A turning eccentric has to move a toy's push rod back and forth, through a spring that gives when the rod is held. This part takes the motion from the eccentric and holds the spring. 100,000 a year, greased, about 50 strokes a minute.

Datum: the shaft's axis; y along the stroke, z square to it. The eccentric's disc is 14 mm across with a throw of 3 mm. Two fixed posts, 5.4 mm thick, stand at (-23.5, -1.4) and (14.5, 15.7) and can guide the part. It has 3.65 mm of room between a shoulder on the posts and the rod's flat face.

The spring is 5 mm across and 18 mm long as fitted, centred at (-15.5, 15.2), with its axis 1.2 mm from the rod's face. The 1.3 mm of it beyond that face lies in a trough of the rod, 18 mm long and 1.45 mm deep. It pushes with 3.5 to 7.3 N. Two fingers of the rod, 2 mm wide and 3 mm long, reach 4.2 mm out of its face, just beyond the spring's ends. The held rod may stand 8.2 mm either way from this part.

A flat plate, 3.2 mm thick, fits the 3.65 mm of room and moulds in ABS between two halves of a tool. The forces are only a few newtons.

A fork 14.3 mm wide straddles the 14 mm disc. It is open at the bottom, so the disc's rise and fall is not passed on and only the 6 mm stroke along y remains. Two slots, 5.7 mm wide with 7 mm between end centres, guide the plate on the posts with 0.5 mm to spare at each end.

The spring lies in a trough 5.3 mm wide, with a lead-in from the rod's side. As the spring is thicker than the plate, the trough breaks through the back in a 4 mm wide window. The end walls are split by a slot 2.4 mm wide for the rod's fingers, so the spring bears on the plate above and below it while a finger meets its middle. That slot is 24 + 2 × 8.2 = 40.4 mm plus clearance, 41 mm long.

The part in build123d (millimetres):

```python
"""Yoke, at the middle of its stroke. The shaft's axis is at y = 12.5, z = -21.65; x = 0 is the middle of the plate, and the rod lies toward -x."""

import math
from build123d import *

PLAY = 0.3  # on the diameter of a moulded pivot
POST_D = 5.4
ECCENTRIC_THROW = 3
STANDOFFS = [(-11, -23), (27, -6)]
ROD_X = -17
ROD_T = 3.2
ROD_STROKE = 10.4  # the rod's own travel, from end to end
YOKE = [(-27, -0.5, 3), (-27, -11, 3), (-21.5, -16, 2), (-21.5, -29, 3), (5.35, -29, 1), (5.35, -10.8, 2), (19.65, -10.8, 2), (19.65, -29, 1), (24, -29, 1), (25.5, -13, 3), (36, -12, 3), (36, -0.5, 3)]
SAVER_AT = (-3, -6.5)
SAVER_D = 5
SAVER_L = 18
SAVER_SINK = 1
FINGER_L = 3
FINGER_W = 2
SIDE = Plane.YZ  # sketches in y and z, pulled along x
CUT = Mode.SUBTRACT


def sin(angle):
    return math.sin(math.radians(angle))


def cos(angle):
    return math.cos(math.radians(angle))


YOKE_X = ROD_X + ROD_T + 0.2
SAVER_X = YOKE_X - ROD_T / 2 + SAVER_SINK


def inset(corners, by):
    """Corners (a, b, radius) with each edge moved inward: by is one size, or one for each edge."""
    points = [Vector(*c[:2]) for c in corners]
    hand = math.copysign(1, sum(p.cross(q).Z for p, q in zip(points, points[1:] + points[:1])))
    by = by if isinstance(by, list) else [by] * len(points)
    moved = []
    for k, corner in enumerate(corners):
        a, b = (points[k] - points[k - 1]).normalized(), (points[(k + 1) % len(points)] - points[k]).normalized()
        turn = a.cross(b).Z * hand
        spot = points[k] + (b * by[k - 1] - a * by[k]) / turn
        radius = max(corner[2] - math.copysign(1, turn) * min(by[k - 1], by[k]), 0.2) if corner[2:] and corner[2] else 0
        moved.append((spot.X, spot.Y, radius))
    return moved


def outline(corners, by=0):
    """A closed line through corners, each rounded by its radius."""
    corners = inset(corners, by)
    points, bends = [Vector(*c[:2]) for c in corners], []
    for k, spot in enumerate(points):
        a, b = (points[k - 1] - spot).normalized(), (points[(k + 1) % len(points)] - spot).normalized()
        half, radius = a.get_angle(b) / 2, corners[k][2]
        reach = radius * cos(half) / sin(half)
        bends.append((spot + a * reach, spot + (a + b).normalized() * (radius / sin(half) - radius), spot + b * reach))
    edges = []
    for k, bend in enumerate(bends):
        if corners[k][2]:
            edges.append(Edge.make_three_point_arc(*bend))
        edges.append(Edge.make_line(bend[2], bends[(k + 1) % len(bends)][0]))
    return Wire(edges)


def slab(corners, levels, plane=Plane.XY):
    """An outline lofted straight through levels (height, inset): drafted walls and bevels."""
    return Solid.make_loft([plane.offset(high) * outline(corners, by) for high, by in levels], ruled=True)


def box(a0, a1, b0, b1, radius=0):
    return [(a0, b0, radius), (a1, b0, radius), (a1, b1, radius), (a0, b1, radius)]


def about(at, long, wide, radius=0):
    return box(at[0] - long / 2, at[0] + long / 2, at[1] - wide / 2, at[1] + wide / 2, radius)


def turned(steps, at=(0, 0), plane=Plane.XY):
    """A round solid through steps (height, diameter), standing at a place on the plane."""
    points = [(0, 0, steps[0][0]), *((d / 2, 0, high) for high, d in steps if d), (0, 0, steps[-1][0])]
    return (plane.location * Pos(*at)) * Solid.revolve(Face(Wire.make_polygon(points)), 360, Axis.Z)


def pin(d, start, end, at=(0, 0), plane=Plane.XY):
    return turned([(start, d), (end, d)], at, plane)


def saver_trough(x):
    """The spring's room, open toward the rod; x is where the plate's middle stands in the toy."""
    y, z = SAVER_AT
    return pin(SAVER_D + PLAY, -y - SAVER_L / 2, SAVER_L / 2 - y, (SAVER_X - x, z), Plane.XZ)


def saver_mouth():
    """The way into the yoke's trough, with a lead-in all round."""
    return slab(about(SAVER_AT, SAVER_L, SAVER_D + PLAY), [(-ROD_T / 2, -0.4), (0.4 - ROD_T / 2, 0), (SAVER_X - YOKE_X, 0)], SIDE)


def sliding_plate(corners, x, stroke, slots):
    """slots: the place and the width of each."""
    with BuildPart() as plate:
        add(slab(corners, [(-ROD_T / 2, 0.03), (0, 0), (ROD_T / 2, 0.03)], SIDE))
        with BuildSketch(SIDE):
            for at, wide in slots:
                with Locations(at):
                    SlotCenterToCenter(stroke, wide)
        extrude(amount=ROD_T, both=True, mode=CUT)
        add(saver_trough(x), mode=CUT)
    return plate.part


plate = sliding_plate(YOKE, YOKE_X, 2 * ECCENTRIC_THROW + 1, [(at, POST_D + PLAY) for at in STANDOFFS])  # its fork straddles the eccentric
with BuildPart() as yoke:
    add(plate)
    add(saver_mouth(), mode=CUT)
    with BuildSketch(SIDE):
        with Locations(SAVER_AT):
            Rectangle(SAVER_L, SAVER_D - 1)
            RectangleRounded(SAVER_L + 2 * (FINGER_L + ECCENTRIC_THROW + PLAY) + ROD_STROKE, FINGER_W + 0.4, 0.5)  # the way of the rod's fingers
    extrude(amount=ROD_T, both=True, mode=CUT)

result = yoke.part
```
